This arm joins a robot's shoulder to its elbow, 850 apart on parallel axes, and swings beside the forearm; 1,500 a year, as light as stiffness allows. Depths count from the robot's middle plane: the shoulder reducer seats at 64 (spigot 284, sixteen M12 on 304), the elbow's at 114 (240, twelve M12 on 260), and forearm lugs sweep to depth 160 at 210 radius round the elbow. Column buffers strike a lug 210 from the shoulder, 12° either side of the arm's line, at depth 93, with 37 kN; the arm carries two M10 elbow buffers 210 from the elbow, back to back, 64 apart, at depth 141, and 10 mm notch pins at depth 84, 170 beyond the shoulder, and at depth 116, 215 from the elbow. A cable bundle enters and leaves through 40 mm conduits on both axes, and the arm's earth wire comes out through a 16 mm hole to an M6 screw on the outer face, 62 from the shoulder; peak bending is 7.8 kN m, amid coolant.

A hollow box is stiff for its weight and gives the cables a protected way, so the arm is a cored sand casting in A356, aged to T6. At the waist it is about 226 high and 107 deep with 14 mm walls. The peak moment bends it to about 20 MPa.

Its inner face stands at a depth of 172, which clears the forearm's lugs by 12. Round hubs reach inward from there to the two reducer seats. Both seats are milled in one set-up, so the axes stay parallel. The M12 threads are 27 deep, more than twice their diameter, as aluminium needs.

The shoulder's stop lug is a cored box that grows out of the hub and flares into a thickened wall, which spreads the 37 kN. A solid lug holds both elbow buffers back to back, and the elbow's notch pin on top. The rim of the shoulder hub carries the other pin.

The part in CadQuery (millimetres):

```python
"""Link arm: x counts from the shoulder (A2), with the elbow (A3) at -850; y is the depth from the robot's middle plane."""

import math
import cadquery as cq

X, Y, Z = cq.Vector(1, 0, 0), cq.Vector(0, 1, 0), cq.Vector(0, 0, 1)


def at(x, y, z, out, across=None):
    """A work plane through a point; its normal is out."""
    return cq.Plane((x, y, z), across or (Y if abs(out.x) > 0.9 else X), out)


def raised(plane, up):
    """The plane moved along its normal."""
    return cq.Plane(plane.toWorldCoords((0, 0, up)), plane.xDir, plane.zDir)


def polar(radius, angle):
    return radius * math.cos(math.radians(angle)), radius * math.sin(math.radians(angle))


def ring(circle, count, first=0):
    return [polar(circle / 2, first + k * 360 / count) for k in range(count)]


def both(size):
    return -size, size


def oblong(u0, u1, v0, v1, radius):
    return [(u0, v0, radius), (u1, v0, radius), (u1, v1, radius), (u0, v1, radius)]


CENTRE = [(0, 0)]
TAP_DRILL = {3: 2.5, 4: 3.3, 5: 4.2, 6: 5, 8: 6.8, 10: 8.5, 12: 10.2, 16: 14}
SEAL_LEAD, SEAL_ANGLE = 2, 20  # the cone that leads an O-ring into its bore
SEAL_FLARE = 2 * SEAL_LEAD * math.tan(math.radians(SEAL_ANGLE))
SHOULDER_OUT, SHOULDER_UP = 350, 815
LINK_LENGTH = 850
LARGE_REDUCER = dict(case=284, circle=304, screws=16, seat=90, length=122)
ELBOW_REDUCER = dict(case=240, circle=260, screws=12, seat=75, length=102)
A2_CARRIER = at(-SHOULDER_OUT, -26, SHOULDER_UP, Y)  # in the column
A3_CARRIER = at(0, 39, 0, Y)  # in the forearm


def case_seat(face, reducer, faced):
    """face, faced, clear, d, depth"""
    return face, faced, 4, reducer["case"], reducer["length"] - reducer["seat"] + 3


def case_holes(face, reducer):
    """face, spots, d, depth, tap"""
    return face, ring(reducer["circle"], reducer["screws"], 180 / reducer["screws"]), 12, 33, 27


CONDUIT_D = 42
GLAND_SPOTS = [(u, 0) for u in both(35)]
STOP_RADIUS = 210
GAUGE_REACH = 28
NOTCH_PIN_D = 10
NOTCH_PIN_LENGTH = 8


def notch_hole(notch, proud=0):
    return raised(notch, -proud), CENTRE, NOTCH_PIN_D, NOTCH_PIN_LENGTH - proud


A2_LUG_ANGLE = 12  # half the link arm's stop lug
A2_GAUGE = at(-SHOULDER_OUT, 84, 617, -Z)
LINK_ROWS = [(-985, 175, 272, -135, 135), (-840, 175, 275, -134, 134), (-720, 173, 280, -114, 112), (-600, 172, 285, -113, 108),
             (-260, 170, 296, -134, 128), (-10, 168, 302, -154, 154), (155, 168, 302, -155, 155)]
LINK_ENDS, LINK_WALL = dict(start=135, end=155), 14
LINK_A2 = at(0, A2_CARRIER.origin.y + LARGE_REDUCER["seat"], 0, -Y)
LINK_A3 = at(-LINK_LENGTH, A3_CARRIER.origin.y + ELBOW_REDUCER["seat"], 0, -Y)
LINK_GLANDS = [at(0, 305, 0, Y, Z), at(-LINK_LENGTH, 279, 0, Y, Z)]
LINK_EARTH, EARTH_OUTLET = at(-62, LINK_GLANDS[0].origin.y, 0, Y), at(-50, 294, 62, Y)
A3_BLOCK = at(STOP_RADIUS - LINK_LENGTH, 168, 0, -Y)  # the root of the lug that carries both A3 buffers
BLOCK_LENGTH, BLOCK_WIDTH, BLOCK_HEIGHT = 70, 64, 50
A3_BUFFERS = [at(A3_BLOCK.origin.x, A3_BLOCK.origin.y - 27, side * BLOCK_WIDTH / 2, Z * side) for side in both(1)]
A2_LUG_FLARE, A2_LUG_BACKING = ((70, 0), (122, 0), (146, 5), (161, 14), (180, 38)), oblong(-320, -110, -80, 80, 30)  # y, growth
A2_LUG_CORE, A2_LUG_CORE_TIP = oblong(-214, -170, -19, 19, 14), 96
RIB_FACE, A3_GAUGE_RADIUS, NOTCH_PROUD = 136, 215, 2
RIB_CORE, RIB_CORE_ANGLES = ((RIB_FACE + 19, 177), (225, 137)), (-81, -58, -35)  # the hub's core hollows the rib to an even wall: y, radius
A2_NOTCH = at(SHOULDER_UP - A2_GAUGE.origin.z - GAUGE_REACH, A2_GAUGE.origin.y, 0, X)
A3_NOTCH = at(A3_GAUGE_RADIUS - LINK_LENGTH, A3_BLOCK.origin.y - BLOCK_HEIGHT - NOTCH_PROUD, 0, -Y)
LINK_SEATS = [case_seat(LINK_A2, LARGE_REDUCER, 344), case_seat(LINK_A3, ELBOW_REDUCER, 300)]
LINK_HOLES = [case_holes(LINK_A2, LARGE_REDUCER), case_holes(LINK_A3, ELBOW_REDUCER),
              *((face, CENTRE, 10, 19, 15) for face in A3_BUFFERS),
              (LINK_EARTH, CENTRE, 6, 14, 11), (raised(EARTH_OUTLET, 10), CENTRE, 16, 20),
              notch_hole(A2_NOTCH, NOTCH_PROUD), notch_hole(A3_NOTCH, NOTCH_PROUD),
              (at(0, RIB_FACE, 0, -Y), [polar(186, a) for a in (-78, -38)], 6.8, 12),
              *((face, GLAND_SPOTS, 6, 22, 22) for face in LINK_GLANDS)]


def outline(points, plane):
    """A closed wire through rounded corners (u, v, radius)."""
    corners = [cq.Vector(u, v, 0) for u, v, _ in points]
    wire = cq.Workplane(plane)
    for k, (corner, (_, _, radius)) in enumerate(zip(corners, points)):
        a, b = (corners[k - 1] - corner).normalized(), (corners[(k + 1) % len(corners)] - corner).normalized()
        half = math.acos(a.dot(b)) / 2
        start, end = corner + a * (radius / math.tan(half)), corner + b * (radius / math.tan(half))
        middle = corner + (a + b).normalized() * (radius / math.sin(half) - radius)
        wire = wire.lineTo(start.x, start.y) if k else wire.moveTo(start.x, start.y)
        wire = wire.threePointArc((middle.x, middle.y), (end.x, end.y))
    return wire.close()


def sector(y, radius, angles, corners):
    """A wire across Y: an arc about the shoulder, closed through the corners."""
    start, middle, end = [polar(radius, a) for a in angles]
    return cq.Workplane(at(0, y, 0, -Y)).moveTo(*start).threePointArc(middle, end).lineTo(*corners[0]).lineTo(*corners[1]).close().val()


def chamfered(profile):
    """(radius, z) of a turned profile whose corners are (diameter, z) or (diameter, z, chamfer)."""
    corners, out = [cq.Vector(p[0] / 2, p[1], 0) for p in profile], []
    for k, (corner, point) in enumerate(zip(corners, profile)):
        if len(point) > 2:
            out += [corner + (other - corner).normalized() * point[2] for other in (corners[k - 1], corners[(k + 1) % len(corners)])]
        else:
            out.append(corner)
    return [(p.x, p.y) for p in out]


def turn(profile, plane):
    """Revolves a profile about the plane's normal."""
    half = cq.Plane(plane.origin, plane.xDir, -plane.yDir)
    return cq.Workplane(half).polyline(chamfered(profile)).close().revolve(360, (0, 0, 0), (0, 1, 0))


def boss(face, length, width, depth, radius, slope):
    """A cast pad under a face, widening toward its root."""
    return cq.Solid.makeLoft([outline(oblong(*both(length / 2 + grow), *both(width / 2 + grow), radius + grow), raised(face, -down)).val()
                              for down, grow in ((0, 0), (depth, depth * slope))])


def drill(part, face, spots, d, depth, tap=0):
    start = cq.Workplane(raised(face, 0.5))
    part = part.cut(start.pushPoints(spots).circle(d / 2).extrude(-0.5 - (tap or depth)))
    if 0 < tap < depth:
        start = cq.Workplane(raised(face, 0.5))
        part = part.cut(start.pushPoints(spots).circle(TAP_DRILL[d] / 2).extrude(-0.5 - depth))
    return part


def bore(part, face, faced, clear, d, depth):
    return part.cut(turn([(0, clear), (faced, clear), (faced, 0), (d + SEAL_FLARE, 0), (d, -SEAL_LEAD), (d, -depth), (0, -depth)], face))


def section(x, y0, y1, z0, z1, slope, power=6):
    """The outline across X at x: y0 to y1 wide at height 0, z0 to z1 high. power: 2 an ellipse, 3 full, 6 nearly square. Both halves lean in from the middle by slope, the draft."""
    y, half, edges = (y0 + y1) / 2, (y1 - y0) / 2, []
    for high in (z1, z0):
        lean = min(slope * abs(high), 0.6 * half)
        turns = [k * math.pi / 400 for k in range(401)]
        rise = [abs(math.sin(t)) ** (2 / power) if 0 < k < 400 else 0 for k, t in enumerate(turns)]
        fine = [cq.Vector(x, y + (half - lean * r) * math.copysign(abs(math.cos(t)) ** (2 / power), math.cos(t)), high * r) for t, r in zip(turns, rise)]
        run = [0]
        for a, b in zip(fine, fine[1:]):
            run.append(run[-1] + (b - a).Length)
        points = [fine[0]]
        for k in range(1, 20):
            s = run[-1] * k / 20
            i = sum(r <= s for r in run) - 1
            points.append(fine[i] + (fine[i + 1] - fine[i]) * ((s - run[i]) / (run[i + 1] - run[i])))
        points.append(fine[-1])
        ways = [cq.Vector(0, -lean, way * high).normalized() * (run[-1] / 20) for way in (1, -1)]
        edges.append(cq.Edge.makeSpline(points, tangents=ways, parameters=list(range(21)), scale=False))
    return cq.Wire.assembleEdges(edges)


def rounded(s, depth):
    """Rows that close the end s over depth: a barrel about Y."""
    x, y0, y1, z0, z1 = s
    return [(x + depth * (1 - math.sqrt(1 - f * f)), y0, y1, z0 * f, z1 * f)
            for f in (0.12, 0.2, 0.3, 0.4, 0.5, 0.6, 0.7, 0.8, 0.87, 0.93, 0.97, 0.99, 1)]


def even(rows):
    """Rows at even steps, on curves that pass through the given ones and never overshoot them: a loft through uneven sections bulges."""
    steps = [math.hypot(b[0] - a[0], max(abs(v - u) for u, v in zip(a[1:], b[1:]))) for a, b in zip(rows, rows[1:])]
    rates = [[(v - u) / h for u, v in zip(a, b)] for a, b, h in zip(rows, rows[1:], steps)]
    slopes = [rates[0], *([2 * p * q / (p + q) if p * q > 0 else 0 for p, q in zip(a, b)] for a, b in zip(rates, rates[1:])), rates[-1]]
    out, count = [], min(max(round(sum(steps) / 15), 20), 40)
    for i in range(count):
        s, k = i * sum(steps) / (count - 1), 0
        while k < len(steps) - 1 and s > steps[k]:
            s, k = s - steps[k], k + 1
        t, h = s / steps[k], steps[k]
        out.append([(1 + 2 * t) * (1 - t) ** 2 * a + t * (1 - t) ** 2 * h * p + t * t * (3 - 2 * t) * b + t * t * (t - 1) * h * q
                    for a, b, p, q in zip(rows[k], rows[k + 1], slopes[k], slopes[k + 1])])
    return out


def laid(rows, wall, start, end):
    if wall:
        given = rows

        def slope(k, i):
            a, b = given[max(k - 1, 0)], given[min(k + 1, len(given) - 1)]
            return (b[i] - a[i]) / (b[0] - a[0])

        rows = [(r[0], *(r[i] + wall * math.hypot(1, slope(k, i)) * (1 if i % 2 else -1) for i in range(1, 5))) for k, r in enumerate(given)]
    first, last = (rows[0][0] + wall, *rows[0][1:]), (rows[-1][0] - wall, *rows[-1][1:])
    return even(rounded(first, max(start - wall, 1)) + rows[1:-1] + rounded(last, -max(end - wall, 1))[::-1])


def body(rows, wall=0.0, start=0, end=0, draft=1.5):
    """A smooth solid along X through rows (x, y0, y1, z0, z1).
    start, end: the depth over which that end closes inside the first or last x; the next row lies further in.
    With wall: the room inside."""
    rows = laid(rows, wall, start, end)
    near = [(rows[max(k - 1, 0)], rows[min(k + 1, len(rows) - 1)]) for k in range(len(rows))]
    steep = [min(math.hypot(1, max(abs(b[1] - a[1]), abs(b[2] - a[2])) / (b[0] - a[0])), 4) for a, b in near]
    return cq.Solid.makeLoft([section(*r, math.tan(math.radians(draft)) * s) for r, s in zip(rows, steep)])


def link_outside():
    link = cq.Workplane(obj=body(LINK_ROWS, **LINK_ENDS))
    link = link.union(turn([(0, 3), (336, 3), (336, -38, 4), (316, -62, 8), (280, -160), (0, -160)], LINK_A2))
    link = link.union(turn([(0, 3), (292, 3), (292, -36, 4), (268, -54, 6), (236, -100), (0, -100)], LINK_A3))
    lug = [outline([(*polar(r, 180 + way * (A2_LUG_ANGLE + flare / 4)), 5 + flare / 2) for r, way in ((140, -1), (242 + flare, -1), (242 + flare, 1), (140, 1))],
                   at(0, y, 0, -Y)).val() for y, flare in A2_LUG_FLARE]
    link = link.union(cq.Workplane(obj=cq.Solid.makeLoft(lug, True)))
    rib = [sector(y, radius, (-88, -60, -32), [(140, -20), (0, -130)]) for y, radius in ((RIB_FACE, 197), (160, 194), (240, 150))]
    link = link.union(cq.Workplane(obj=cq.Solid.makeLoft(rib, True)))
    block = oblong(*both(BLOCK_LENGTH / 2), *both(BLOCK_WIDTH / 2), 8)
    link = link.union(outline(block, raised(A3_BLOCK, -13)).extrude(BLOCK_HEIGHT + 13))
    for face in LINK_GLANDS:
        link = link.union(cq.Workplane(obj=boss(face, 92, 52, 12, 24, 0.4)))
    return link.union(turn([(0, 0), (20, 0), (28, -10), (0, -10)], LINK_EARTH))


def link_room():
    """The hollow of the link arm, open under both reducers"""
    room = cq.Workplane(obj=body(LINK_ROWS, LINK_WALL, **LINK_ENDS))
    room = room.cut(turn([(0, 0), (130, 0), (100, -28, 4), (0, -28)], A3_BLOCK))
    room = room.cut(outline(A2_LUG_BACKING, at(0, 175, 0, Y)).extrude(17, taper=45))
    room = room.union(outline(A2_LUG_CORE, at(0, A2_LUG_CORE_TIP, 0, Y)).extrude(105, taper=-3))
    room = room.union(turn([(0, 50), (278, 50), (278, -32), (256, -32), (256, -50), (270, -62), (240, -135), (0, -135)], LINK_A2))
    sectors = [cq.Face.makeFromWires(sector(y, radius, RIB_CORE_ANGLES, [(100, -15), (20, -100)])) for y, radius in RIB_CORE]
    core = cq.Solid.makeLoft([face.fillet2D(10, face.Vertices()).outerWire() for face in sectors], True)
    room = room.union(cq.Workplane(obj=core))
    room = room.union(turn([(0, 50), (234, 50), (234, -27), (214, -27), (196, -90), (0, -90)], LINK_A3))
    for face in LINK_GLANDS:
        room = room.union(cq.Workplane(face).circle(CONDUIT_D / 2).extrude(30, both=True))
    return room


link = link_outside().cut(link_room())
for seat in LINK_SEATS:
    link = bore(link, *seat)
for holes in LINK_HOLES:
    link = drill(link, *holes)

result = link
```
